This part holds a flooded motor centrally in a thruster's tube. z is zero at a step in the bore and runs aft; top is 90°.
- Tube: bore 68 mm ahead, 66 behind; M3 screws at z −5, at 45, 135, 225, 315°; keyway at 315° behind the step, 2.1 mm wide, to radius 33.95.
- Motor: face at z 1, 38.76 mm across; four M3 threads on a 25 mm circle, same angles; 2 mm pin, 2.5 proud, radius 15.5, 205°. A 19 mm bearing lies flush in it and pushes forward with 120 N; a 10 mm washer and nut stand ahead. The 44 mm rotor starts at z 10.5.
- Nose cone: face at z −22, 35.6 mm spigot, two M3 x 25 screws 13 mm either side; 13.2 mm fin on top to z −1.
- Three leads run forward at height 14.3, then up.

Keep over 1,520 mm² for water. Sea water; 1.2 N m; 300 a year.

Four arms from a 44 mm hub reach the tube at the screw angles. Each is an ellipse 22 mm long and 6.4 mm thick, which leaves 1.7 mm beside an M3 thread. The water keeps 2,111 mm² less 307 for the arms and 158 for the fin, about 1,650 mm².

The arm tips are stepped like the bore, with 0.05 mm of play, so the step squares the motor and sets the screws in line. Thrust ahead pulls away from the step and goes to the four screws, 30 N each. A dowel in one arm runs in the keyway.

A 5 mm web with a 16 mm hole backs the bearing's outer ring and clears washer and nut; it also takes the threads for the nose cone. A slot 14 mm wide opens the top for leads and fin, and a 3 mm hole drains the bottom.

I turn it from 6061-T6 as a hub with a disc, and mill the arms out of the disc.

CAD program (CadQuery, mm):

```python
"""Carrier. z = 0 is the face for the nose cone, 22 mm ahead of the step in the bore, and z runs aft.

Sizes that end in _X are stations along the tube, in millimetres aft; the step is at 30.5 and the carrier's z = 0 at 8.5.
"""

import math
import cadquery as cq

EDGE = 0.3  # broken edges
LEAD_IN = 0.5  # chamfer of seats and spigots
M3, M3_CLEAR = 3, 3.4
BORE_D, PUMP_D, STEP_X = 68, 66, 30.5  # both H7; the carrier stops on the step between them
GUIDE_ANGLE = 315
GUIDE_TO = BORE_D / 2 - 0.05
SCREW_ANGLES = (45, 135, 225, 315)
CARRIER_SCREW_X = 25.5
POD_D = 44
CARRIER_X, CARRIER_L = 8.5, 31.5
ARM_CHORD, ARM_T, ARM_ROOT = 22, 6.4, 2.5
ARM_TIP_D, ARM_PILOT_D, ARM_LEAD_IN = BORE_D - 0.05, PUMP_D - 0.05, 1  # the tips are stepped like the tube
ARM_THREAD_L = 8
GUIDE_PIN_X, GUIDE_PIN_TOP = 33, GUIDE_TO - 0.4  # a dowel in one arm runs in the tube's keyway; the longest that ISO 2338 allows clears its floor
POCKET_D, WEB_X, WEB_T, WEB_HOLE_D = 36, 26.5, 5, 16  # the web backs the front bearing's outer ring
DRAIN_D, DRAIN_X = 3, 22
BASE_SEAT_D = 38.8
MOTOR_PCD = 25
LEAD_SLOT_W, LEAD_SLOT_FLOOR, LEAD_SLOT_CORNER = 14, 10.5, 3.5
DOWEL_D, DOWEL_L, DOWEL_R, DOWEL_ANGLE = 2, 6, 15.5, 205  # clocks the motor base
DOWEL_HOLE_D = 2.1
DOWEL_HOLE_L = 3
NOSE_SCREW_R = 13
BASE_X = WEB_X + WEB_T


def polar(radius, angle):
    return radius * math.cos(math.radians(angle)), radius * math.sin(math.radians(angle))


def half_section(*corners):
    """Half section of a round piece, through corners (radius, z); "C" or "R" and a size after a corner chamfer or round it."""
    points = [corner[:2] for corner in corners]
    section = cq.Sketch().polygon(points + points[:1])
    for radius, z, kind, size in (corner for corner in corners if len(corner) == 4):
        section.reset().vertices(cq.selectors.NearestToPointSelector((radius, z, 0)))
        if kind == "C":
            section.chamfer(size)
        else:
            section.fillet(size)
    return section.reset()


def revolved(section):
    return cq.Workplane("XZ").placeSketch(section).revolve(360, (0, 0, 0), (0, 1, 0))


def radial(z, angle, radius):
    """A workplane on a round piece's side, with its own z pointing outward."""
    return cq.Workplane(cq.Plane(origin=(*polar(radius, angle), z), xDir=(0, 0, -1), normal=(*polar(1, angle), 0)))


def carrier_hub_section():
    web, back = WEB_X - CARRIER_X, BASE_X - CARRIER_X
    return half_section(
        (POCKET_D / 2, 0, "C", LEAD_IN), (POD_D / 2, 0, "C", EDGE), (POD_D / 2, CARRIER_L, "C", EDGE), (BASE_SEAT_D / 2, CARRIER_L, "C", LEAD_IN),
        (BASE_SEAT_D / 2, back), (WEB_HOLE_D / 2, back), (WEB_HOLE_D / 2, web), (POCKET_D / 2, web))


def carrier_blank_section():
    """The hub with the disc that the arms are cut from."""
    middle, step, disc = CARRIER_SCREW_X - CARRIER_X, STEP_X - CARRIER_X, ARM_CHORD / 2 + EDGE
    return half_section(
        (0, 0), (POD_D / 2, 0, "C", EDGE), (POD_D / 2, middle - disc, "R", ARM_ROOT), (ARM_TIP_D / 2, middle - disc), (ARM_TIP_D / 2, step, "C", EDGE),
        (ARM_PILOT_D / 2, step), (ARM_PILOT_D / 2, middle + disc, "C", ARM_LEAD_IN), (POD_D / 2, middle + disc, "R", ARM_ROOT), (POD_D / 2, CARRIER_L, "C", EDGE), (0, CARRIER_L))


middle = CARRIER_SCREW_X - CARRIER_X
carrier = cq.Workplane("XY").circle(POD_D / 2).extrude(CARRIER_L)
for angle in SCREW_ANGLES:
    carrier = carrier.union(radial(middle, angle, POD_D / 4).ellipse(ARM_CHORD / 2, ARM_T / 2).extrude(BORE_D / 2))
carrier = carrier.edges("%BSPLINE").fillet(ARM_ROOT)
carrier = carrier.intersect(revolved(carrier_blank_section()))

bores = cq.Workplane("XY").circle(POD_D / 2 - EDGE).extrude(CARRIER_L).cut(revolved(carrier_hub_section()))
carrier = carrier.cut(bores)

for angle in SCREW_ANGLES:
    carrier = carrier.cut(radial(middle, angle, ARM_TIP_D / 2).circle(M3 / 2).extrude(-ARM_THREAD_L))
carrier = carrier.cut(radial(GUIDE_PIN_X - CARRIER_X, GUIDE_ANGLE, GUIDE_PIN_TOP).circle(DOWEL_D / 2).extrude(-DOWEL_L))
carrier = carrier.cut(radial(DRAIN_X - CARRIER_X, 270, POD_D / 2).circle(DRAIN_D / 2).extrude(-(POD_D - POCKET_D)))

depth = BASE_X - CARRIER_X + LEAD_IN
lead_slot = (
    cq.Workplane("XY")
    .center(0, LEAD_SLOT_FLOOR + POD_D / 4)
    .rect(LEAD_SLOT_W, POD_D / 2)
    .extrude(depth)
    .edges("|Z")
    .fillet(LEAD_SLOT_CORNER)
)
motor_screws = (
    cq.Workplane("XY")
    .pushPoints([polar(MOTOR_PCD / 2, angle) for angle in SCREW_ANGLES])
    .circle(M3_CLEAR / 2)
    .extrude(depth)
)
nose_screws = (
    cq.Workplane("XY")
    .pushPoints([(-NOSE_SCREW_R, 0), (NOSE_SCREW_R, 0)])
    .circle(M3 / 2)
    .extrude(depth)
)
carrier = carrier.cut(lead_slot).cut(motor_screws).cut(nose_screws)

dowel_hole = (
    cq.Workplane("XY", origin=(*polar(DOWEL_R, DOWEL_ANGLE), BASE_X - CARRIER_X))
    .circle(DOWEL_HOLE_D / 2)
    .extrude(-DOWEL_HOLE_L)
)
carrier = carrier.cut(dowel_hole)

result = carrier
```
